We need the arm that holds a water hose clear of a cleaning robot's tracks. It is level, and turns with an upright sleeve 38 mm in diameter, to which it is fixed for good.

Distances are from the sleeve's axis. At the outer end sits a turned hose coupling: its 26.7 mm plug enters 16 mm deep, its shoulder stops at 360 mm, and an M3 thread in the plug lies 8 mm inside that, facing down. The reel hose pulls at 384 mm with up to 50 N, in any direction.

From the coupling an 8 mm hose runs back inside the arm. It has to come out on top and rise to an elbow that faces outward, 23.5 mm from the axis and 36 mm above the arm's centre line. Outdoor use; 200 a year.

The coupling's plug asks for a 27 mm bore, and a stock tube of 30 by 1.5 mm has it. I take 6061, which welds to the sleeve and resists weather once coated.

The tube is sawn to length and its inner end milled to a 19 mm radius, so that it saddles the sleeve for the weld. On top, a slot of 44 by 12 mm, centred at 135 mm, lets the 8 mm hose climb out in an easy bend before it reaches the elbow. A 3.4 mm hole underneath, at 352 mm, takes the coupling's screw.

The slot is the most highly stressed place. Its inner end carries 50 N × 271 mm = 13.6 N m, and the opened section has about 600 mm³, which gives 23 MPa. At the sleeve the full tube sees 50 × 365 / 912 = 20 MPa. Both are low even for 6061 softened by welding.

Rain falls in through the slot, and with the weld at one end and the plug at the other, about 0.17 litres would stand round the hose and freeze. A 6 mm hole underneath at 330 mm, just short of the plug, drains it. Bending there is only 50 × 54 / 912 = 3 MPa.

CAD program (build123d, mm):

```python
"""Boom tube."""

from build123d import *

THICK = 6
CLEAR = {3: 3.4, 4: 4.5, 5: 5.5, 6: 6.6, 8: 9}
SLEEVE_D = 38
BOOM_D = 30
BOOM_WALL = 1.5
BOOM_L = 360
BOOM_SLOT = (135, 44, 12)
BOOM_DRAIN = (330, 6)  # place and diameter; just short of the coupling's plug


def facing(origin, z_dir, x_dir=None):
    return Plane(origin=origin, x_dir=x_dir, z_dir=z_dir).location


def hole_at(origin, way, d, depth=2 * THICK):
    """A round hole through sheet, square to it."""
    with Locations(facing(origin, way)):
        Cylinder(d / 2, depth, mode=Mode.SUBTRACT)


Z = Vector(0, 0, 1)
BOOM_START = 13
COUPLING_SCREW = 8

with BuildPart() as tube:
    with BuildSketch(Plane.YZ.offset(BOOM_START)):
        Circle(BOOM_D / 2)
        Circle(BOOM_D / 2 - BOOM_WALL, mode=Mode.SUBTRACT)
    extrude(amount=BOOM_L - BOOM_START)
    Cylinder(SLEEVE_D / 2, 2 * BOOM_D, mode=Mode.SUBTRACT)  # saddle on the sleeve
    with BuildSketch():
        with Locations((BOOM_SLOT[0], 0)):
            SlotOverall(*BOOM_SLOT[1:])
    extrude(amount=BOOM_D, mode=Mode.SUBTRACT)
    hole_at((BOOM_L - COUPLING_SCREW, 0, -BOOM_D / 2), Z, CLEAR[3])
    hole_at((BOOM_DRAIN[0], 0, -BOOM_D / 2), Z, BOOM_DRAIN[1])  # lets out rain that falls in through the slot

result = tube.part
```
